Cover for the outer side of an exoskeleton's ankle joint, which also houses its angle sensor. Datum: the foot bracket's outer face, 70 mm across, and the ankle axis.

- **Bracket:** four M3 threads on a 54 mm circle.
- **Axle:** its end stands 1 mm proud and carries a magnet.
- **Sensor board:** 28 mm across and 1.6 thick, with its near face 3.5 mm above the datum. Two 2.2 mm tapping screws hold it, on a 21 mm circle. Plugs and leads need 7 mm behind it.
- **Cables:** two 3 mm leads arrive through an M10 × 1 gland that points outward midway between two of the M3 screws, 7.5 mm above the datum. Its thread is 4 mm long and takes a lock nut, 12 mm across flats and 2.2 thick.
- **Foot sensors:** four 1 mm leads rise from the bracket about 15 to 21 mm from the axis, opposite the gland. They come up its leg in one of two grooves, 5 mm wide and 3 deep, that run in under the cap's edge. A 1 mm plate covers the leg up to 33.2 mm from the axis.

Kicks, dirt and splashes are normal. 300 a year.

The nut, the board and two cable ways all want pockets in different places, some of them undercut from the outside. Sintered PA12 makes these without tooling or supports, and it takes knocks.

The base is a 66 mm disc, 4 mm thick, inside the bracket's edge. Its four holes are turned 45° from the gland. Over the board rises a dome to 15 mm, with 2 mm of roof and 7.9 mm of room behind the board. The board screws up against two posts from below, so the cap alone sets its height above the bracket.

A block 17.6 mm wide leads out to the gland. Its end wall is 1.8 mm, too thin for a thread, so the lock nut slides into a slot from the open side. The slot's roof lies 0.2 mm above the nut's flat and keeps it from turning. Opposite, a 6 mm wide channel lets the sensor leads in under the base and up beside the board.

Left dry, the flat base would let splashes in to the board: the bracket's two grooves run in under it, and a round gland leaves gaps beside two leads. Silicone closes these ways at assembly. It is of the neutral-curing kind, as the acid from the common one attacks copper and brass. It fills the gland round its leads, and goes under the gland's hexagon and under the heads of the cap's four screws, whose holes lead in beneath the base. Both grooves, the empty one too, are plugged flush with it at the base's edge before the leg's plate goes on. Then a bead runs round the base, on the 2 mm of bracket that stands out beyond it and, at the leg, over the 0.2 mm gap to the plate; below the gland it is pressed in from both sides. Against damp that still gets in, the board's designer is asked for a coat of lacquer on all but the sockets. Whoever takes the cap off has to cut the bead and lay a new one.

The part in FreeCAD (millimetres):

```python
"""Ankle outer cap. Drawn with its cable entry at +X, about the ankle axis; the bracket's outer face lies at Z = 15.
Base, gland and screw heads are sealed with neutral-curing silicone at assembly."""

import math
import FreeCAD as App
import Part
from FreeCAD import Vector

CLEAR = {2: 2.4, 2.5: 2.9, 3: 3.4, 4: 4.5, 5: 5.5}
GLAND = 10
GLAND_HEX, GLAND_WALL = 12, 1.8  # a thin wall takes a lock nut


def polar(r, angle):
    return r * math.cos(math.radians(angle)), r * math.sin(math.radians(angle))


def circle_of(d, count, start=0):
    return [polar(d / 2, start + k * 360 / count) for k in range(count)]


BOARD_T = 1.6
LUG_D = 66
ANKLE_FACE_Z = 15
ANKLE_CAP_SCREWS = circle_of(54, 4, 45)
ANKLE_BOARD_Z = 18.5
ANKLE_BOARD_D = 28
ANKLE_BOARD_SCREWS = circle_of(21, 2, 90)
ANKLE_CAP_T, ANKLE_CAP_TOP = 4, 30
ANKLE_GLAND_PLACE = Vector(LUG_D / 2, 0, ANKLE_FACE_Z + 7.5)


def block(x0, y0, x1, y1, z0, z1):
    return Part.makeBox(x1 - x0, y1 - y0, z1 - z0, Vector(x0, y0, z0))


def rod(d, x, y, z0, z1):
    return Part.makeCylinder(d / 2, z1 - z0, Vector(x, y, z0))


def chamfered(section):
    """The corner points of a turned section, with its chamfers worked out."""
    points = []
    for before, (r, z, *size), after in zip(section[-1:] + section[:-1], section, section[1:] + section[:1]):
        for other in (before, after) if size else ():
            share = size[0] / math.dist((r, z), other[:2])
            points.append((r + (other[0] - r) * share, z + (other[1] - z) * share))
        points += [] if size else [(r, z)]
    return points


def turn(section):
    points = [Vector(r, 0, z) for r, z in chamfered(section)]
    face = Part.Face(Part.makePolygon(points + points[:1]))
    return face.revolve(Vector(0, 0, 0), Vector(0, 0, 1), 360)


top, nut = ANKLE_FACE_Z + ANKLE_CAP_T, ANKLE_GLAND_PLACE.x - GLAND_WALL
board_top = ANKLE_BOARD_Z + BOARD_T

cap = turn([(0, ANKLE_FACE_Z), (LUG_D / 2, ANKLE_FACE_Z), (LUG_D / 2, top, 1), (19, top), (17, ANKLE_CAP_TOP, 2), (0, ANKLE_CAP_TOP)])
housing = block(0, -8.8, ANKLE_GLAND_PLACE.x, 8.8, ANKLE_FACE_Z, ANKLE_CAP_TOP + 0.3)
housing = housing.makeFillet(1, [e for e in housing.Edges if e.BoundBox.ZLength > 1])

# open the rim behind the housing's front, so that the two do not meet along a tangent line
cap = cap.cut(block(22, -5, LUG_D / 2 + 1, 5, ANKLE_FACE_Z - 1, top + 1))
cap = cap.fuse(housing).removeSplitter()

# room for the board, with the two posts that it is screwed to
room = rod(ANKLE_BOARD_D + 1.5, 0, 0, ANKLE_FACE_Z, ANKLE_CAP_TOP - 2)
for x, y in ANKLE_BOARD_SCREWS:
    room = room.cut(rod(5, x, y, board_top, ANKLE_CAP_TOP - 2))

cuts = [
    room,
    block(10, -4.5, 23, 4.5, ANKLE_FACE_Z, ANKLE_CAP_TOP - 2.5),
    block(-24, -3, -10, 3, ANKLE_FACE_Z, top - 1.2),  # way of the foot sensors' lead
    block(-16.5, -3, -10, 3, ANKLE_FACE_Z, top + 4.5),
    block(nut - 3, -7.2, nut, 7.2, ANKLE_FACE_Z, ANKLE_GLAND_PLACE.z + GLAND_HEX / 2 + 0.2),  # holds the gland's nut
    Part.makeCylinder((GLAND + 0.4) / 2, 11, ANKLE_GLAND_PLACE, Vector(-1, 0, 0)),
]
cuts += [rod(1.7, x, y, board_top, board_top + 6) for x, y in ANKLE_BOARD_SCREWS]
cuts += [rod(CLEAR[3], x, y, ANKLE_FACE_Z, top) for x, y in ANKLE_CAP_SCREWS]
for tool in cuts:
    cap = cap.cut(tool)

result = cap.removeSplitter()
Part.show(result)
```
